An emergency stop button sits sunk in each side of an indoor robot, where a palm or foot can strike it. This part holds it. Datum: the button's seat, on its axis; z outward, y up.

- Button: 22 mm barrel with a nut behind, 40 mm mushroom, 35 mm high. Fingers need 20 mm all round to twist it free.
- The side cover has an 80 mm hole on the same axis; its inner face is at z 23. The cover must come off without disturbing the button.
- A frame rail above has its inner face at z 3 and its lower edge at y 46, with M4 threads at x ±10, y 56.
- Below, the edge of a sheet metal tray, at z -5, reaches up to y -47.
- A blow of 150 N inward must not break it.
- It should be yellow.
- 200 a year.

A round cup with a flat spine behind it does all of this in one piece. At 200 a year I print it in yellow ABS, lying on its back, rather than pay for a mould.

The cup is 80 mm inside, which gives the 20 mm round the mushroom, with 3 mm walls and a 4.5 mm floor. Its rim ends 0.5 mm short of the cover, so the cover comes off freely.

The spine is 36 mm wide and 7.5 mm thick. Its upper end is screwed to the rail. Hanging from there alone, it would bend at the screws with 150 N x 56 mm = 8.4 N m, about 33 MPa beside their holes, too much for printed ABS struck again and again. So its lower end runs down to y -56, 0.5 mm outside the tray's edge, and leans on it under a blow. Supported at both ends, the spine sees at most about 3 N m at the screws, or 12 MPa, and the cup about 4 N m and under 5 MPa. The heel's lower edge is chamfered so that it slips past the tray.

CAD program (CadQuery, mm):

```python
"""Stop well. Hangs from a rail behind the side panel, and leaves 20 mm round the mushroom to twist it free; under a blow its heel leans on the tray's lip"""

import cadquery as cq

HALF = 240
WALL = 3  # of the cup; also from HALF to the side cover's inner face
DECK_Z = 310
STOP_X = 214
STOP_AT = (94, 244)
WELL_D, WELL_FLOOR, WELL_TAB, WELL_SCREW, WELL_HEEL = 80, 4.5, 18, 10, 56
BAR = 20
PANEL_HOLE = 22.3
CLEAR = {3: 3.4, 4: 4.5, 5: 5.5, 6: 6.6, 8: 9}
LEAD_IN = 0.5
SIDES = (1, -1)
INSIDE = HALF - WALL
RAIL_Z = DECK_Z - BAR / 2
BEAM_HALF = INSIDE - BAR


def pair(dx, ys):
    """Points on both sides of the centre line, those at +x first."""
    return [(s * dx, y) for s in SIDES for y in ys]


screws = RAIL_Z - STOP_AT[1]
tab_top = BEAM_HALF - STOP_X

cup = (
    cq.Workplane("XY", origin=(0, 0, -WELL_FLOOR))
    .circle(WELL_D / 2 + WALL)
    .extrude(INSIDE - LEAD_IN - STOP_X + WELL_FLOOR)
)
tab = (
    cq.Workplane("XY", origin=(0, (screws + 8 - WELL_HEEL) / 2, -WELL_FLOOR))
    .rect(2 * WELL_TAB, WELL_HEEL + screws + 8)
    .extrude(tab_top + WELL_FLOOR)
    .edges("|Z")
    .fillet(4)
)
well = cup.union(tab).edges("|X").edges("<Z").edges("<Y").chamfer(2 * LEAD_IN)
well = well.cut(cq.Workplane("XY").circle(WELL_D / 2).extrude(WELL_D))
well = (
    well.copyWorkplane(cq.Workplane("XY", origin=(0, 0, tab_top)))
    .pushPoints([(0, 0)])
    .hole(PANEL_HOLE)
    .copyWorkplane(cq.Workplane("XY", origin=(0, 0, tab_top)))
    .pushPoints(pair(WELL_SCREW, [screws]))
    .hole(CLEAR[4])
)

result = well
```
